Four regulators on a gas panel have threaded ports above and below, while the pipework is plain 12.7 × 0.9 mm tube. Each port needs an adapter.

- Datum: the flat face round the port.
- Port: 3/4-16 thread, tapped 14.3 mm deep. Its mouth is 20.65 mm wide and narrows at 15° a side for 2.5 mm, to squeeze an O-ring of 16.4 × 2.2 mm.
- Tube side: the tube goes 12.7 mm deep and is held by twin ferrules. The front one needs a mouth 15.6 mm wide, narrowing at 20° a side. The nut has a 3/4-20 thread and is 22.23 mm across flats.
- The regulator's bonnet overhangs the face by 3 mm, starting 14 mm in front of the port's axis. A spanner must get past it.
- The tube is cut to suit the adapter's length.
- Flow: 300 standard l/min of inert gas at up to 10 bar; proof 15 bar.
- 480 a year.

The adapter seals on an O-ring at the regulator and on ferrules at the tube, and has to be tightened close beside an overhanging bonnet.

The stud is 11.1 mm long, so it stops 3.2 mm short of the end of the port's thread, and the collar always lands first. Behind the thread a 16.7 mm neck carries the O-ring, slightly stretched. The 22 mm collar covers the port's 20.65 mm mouth and shuts the ring in.

The collar is 9.5 mm long, which puts the hexagon 6.5 mm beyond the bonnet, where a spanner fits. The hexagon is the 22.23 mm bar itself, the size of the tube's nut.

The bore is 10.4 mm, nearly the tube's 10.9 mm, and leaves a full shoulder for the tube to stand on. Behind the ferrule's cone, the thinnest wall round the tube's socket is 2.2 mm and sees 1.5 × 12.8 / (2 × 2.2) = 4.4 MPa at proof pressure.

It is turned from 316L hexagon bar, the stud first.

CAD program (FreeCAD, mm):

```python
"""Port connector. 1/2 inch tube end to an O-ring stud; its collar seats on the regulator's flat.

z = 0 is the tube end's mouth, with Z pointing out of it; the flat face round the port lies at z = -30.3.
"""

import math
import FreeCAD as App
import Part
from FreeCAD import Vector

FERRULE_CONE = 20
END_RELIEF = 2.3
LARGE_END = dict(thread=dict(d=19.05, p=1.27), neck=17.2, length=11.8, socket=12.8, depth=12.7, mouth=15.6, bore=10.4,
                 af=22.23, nose=3)
CONNECTOR = dict(mouth=57.8, hexagon=9, collar=22)  # its mouth from the regulator's centre
PORT = dict(thread=dict(d=19.05, p=1.588), stud=11.1, neck=16.7, relief=2.8)
UTILITY = dict(flats=55)


def half_section(*points):
    """Half section of a turned piece, from (diameter, z) pairs."""
    corners = [Vector(d / 2, 0, z) for d, z in points]
    return Part.Face(Part.makePolygon(corners + corners[:1]))


def barrel(d, z0, z1):
    return Part.makeCylinder(d / 2, abs(z1 - z0), Vector(0, 0, min(z0, z1)))


def taper(d0, z0, d1, z1):
    (low, d_low), (high, d_high) = sorted([(z0, d0), (z1, d1)])
    return Part.makeCone(d_low / 2, d_high / 2, high - low, Vector(0, 0, low))


def stud(thread, root, tip):
    """An outside thread with its lead-in."""
    d, p = thread["d"], thread["p"]
    lead = tip - math.copysign(0.6 * p, tip - root)
    return barrel(d, root, lead).fuse(taper(d, lead, d - 1.2 * p, tip))


def hexagon(af, z0, z1):
    """A hexagon with its corners turned off at 30 degrees."""
    over = 1.2 * af
    lead = (over - af) / 2 * math.tan(math.radians(30))
    r = af / 2 / math.cos(math.radians(30))
    corners = [Vector(r * math.cos(math.radians(a)), r * math.sin(math.radians(a)), z0) for a in range(0, 360, 60)]
    nut = Part.Face(Part.makePolygon(corners + corners[:1])).extrude(Vector(0, 0, z1 - z0))
    turned = half_section((0, z0), (af - 0.1, z0), (over, z0 + lead), (over, z1 - lead), (af - 0.1, z1), (0, z1))
    return nut.common(turned.revolve(Vector(0, 0, 0), Vector(0, 0, 1), 360))


def cone_d(end, z):
    return end["mouth"] + 2 * z * math.tan(math.radians(FERRULE_CONE))


def tube_end(end, root):
    """The threaded end of a fitting, its neck reaching back to root."""
    relief = END_RELIEF - end["length"]
    return barrel(end["neck"], root, relief).fuse(stud(end["thread"], relief, 0))


def tube_socket(end):
    """The socket and camming mouth in such an end."""
    nose = -2 * end["nose"]
    return barrel(end["socket"], -end["depth"], 0).fuse(taper(cone_d(end, nose), nose, end["mouth"], 0))


shoulder, face = -LARGE_END["length"] - CONNECTOR["hexagon"], UTILITY["flats"] / 2 - CONNECTOR["mouth"]
tip = face - PORT["stud"]
connector = hexagon(LARGE_END["af"], shoulder, -LARGE_END["length"]).multiFuse([
    barrel(CONNECTOR["collar"], face, shoulder),
    barrel(PORT["neck"], face - PORT["relief"], face),
    stud(PORT["thread"], face - PORT["relief"], tip),
    tube_end(LARGE_END, -LARGE_END["length"]),
])
connector = connector.cut(tube_socket(LARGE_END))
connector = connector.cut(barrel(LARGE_END["bore"], tip, 0))

result = connector.removeSplitter()
Part.show(result)
```
